The long beams of a patient table are open steel box sections, and each end has to be screwed against the flat side of a leg post. This part gives the screws something to hold in.

- Beam: mild steel, 40 wide x 60 high outside, 5 wall, inside corners of radius 1.25. It is welded and coated before assembly.
- Post: its 4 mm wall lies flat against the beam's end.
- Two M10 x 16 screws come through that wall, 12 above and 12 below the beam's centre, and 5 to one side of it.
- Load: up to 2.7 kN downward at one beam end, when a 200 kg patient sits on the table's edge beside the leg.
- The joint must come apart for transport.
- Four per table, 480 a year.

An M10 screw of 16 mm that passes a 4 mm wall has 12 mm left, so the plug is 12 thick and all of it is thread: 1.2 diameters, plenty for this joint. The load is light for two of them: 2,700 / (2 x 58) = 23 N/mm² if the screws had to take it in shear.

It is laser-cut from plate in the same steel as the beam, so the two weld well. At 29 x 49 it has 0.5 mm a side in the nominal 30 x 50 opening, and its corners have a radius of 7. A plug of 29.8 x 49.8 with corners of radius 2 would have 0.1 mm a side, and would enter only a tube that is true to its nominal size: a laser holds 12 mm plate to some 0.3 mm, a tube wall 10% over size takes 0.5 mm from each side of the opening, and cold-formed tube of this wall has inside corners of some 3 to 7 mm. A tight plug is ground to enter, and a jig holds its threads in place for welding.

It sits flush with the beam's end, so post, beam and plug meet in one plane. The weld can only be laid on this face, and on square edges it would hold the post off or be ground away. So the plug's outer edge has a 3 mm chamfer along the top, the bottom and the side away from the threads, milled after the plate is cut; the weld fills it and is ground flush, and a tap is run through the threads again. The side next to the threads stays square and unwelded: they stand 4.5 mm from it, and a chamfer would leave the weld 1.5 mm to burn through. The other three sides give over 80 mm of weld, which is ample: 2,700 / (80 x 3) = 11 N/mm². The threads stand 5 mm off centre, where the post wants them; turned upside down, the same plug serves the other ends.

The model, in build123d:

```python
"""Beam plug, drawn where it stands in the table: x runs along the beam, whose end is at x = 1282, and z points up from the floor. The beam's centre is at y = 310, z = 450."""

from functools import cache
from build123d import *

BEAM_X, BEAM_Y, BEAM_Z, BEAM_W, BEAM_H, BEAM_WALL = 1282, 290, 420, 40, 60, 5
PLUG_T, PLUG_PLAY, PLUG_ROUND, PLUG_BEVEL = 12, 0.5, 7, 3  # the play is on each side; the weld fills the bevel
POST_WALL = 4
POST_Y = 305
X = Vector(1, 0, 0)
SIDES = (1, -1)
DOWN = (Align.CENTER, Align.CENTER, Align.MAX)


def spot(point, way):
    """A place whose z points along way: a screw there has its head on that side."""
    return Plane(point, z_dir=way).location


BEAM_SCREWS = [spot((BEAM_X + POST_WALL, POST_Y, BEAM_Z + BEAM_H / 2 + s * 12), X) for s in SIDES]


def bore(places, d, depth, start=0, mode=Mode.SUBTRACT):
    """A plain hole, or a boss, from start below each place."""
    with Locations(*[place * Pos(0, 0, -start) for place in places]):
        Cylinder(d / 2, depth, align=DOWN, mode=mode)


@cache
def make_beam_plug():
    w, h = (size - 2 * (BEAM_WALL + PLUG_PLAY) for size in (BEAM_W, BEAM_H))
    with BuildPart() as plug:
        with BuildSketch(Plane.YZ.offset(BEAM_X)):  # drawn on past the side next to the threads, which stays square
            with Locations((BEAM_Y + BEAM_W / 2 - w / 2, BEAM_Z + BEAM_H / 2)):
                RectangleRounded(2 * w, h, PLUG_ROUND)
        extrude(amount=-PLUG_T)
        chamfer(plug.edges().group_by(Axis.X)[-1], PLUG_BEVEL)
        with BuildSketch(Plane.YZ.offset(BEAM_X)):  # the plug's own outline
            with Locations((BEAM_Y + BEAM_W / 2, BEAM_Z + BEAM_H / 2)):
                RectangleRounded(w, h, PLUG_ROUND)
        extrude(amount=-PLUG_T, mode=Mode.INTERSECT)
        bore(BEAM_SCREWS, 10, 30)
    return plug.part


result = make_beam_plug()
```
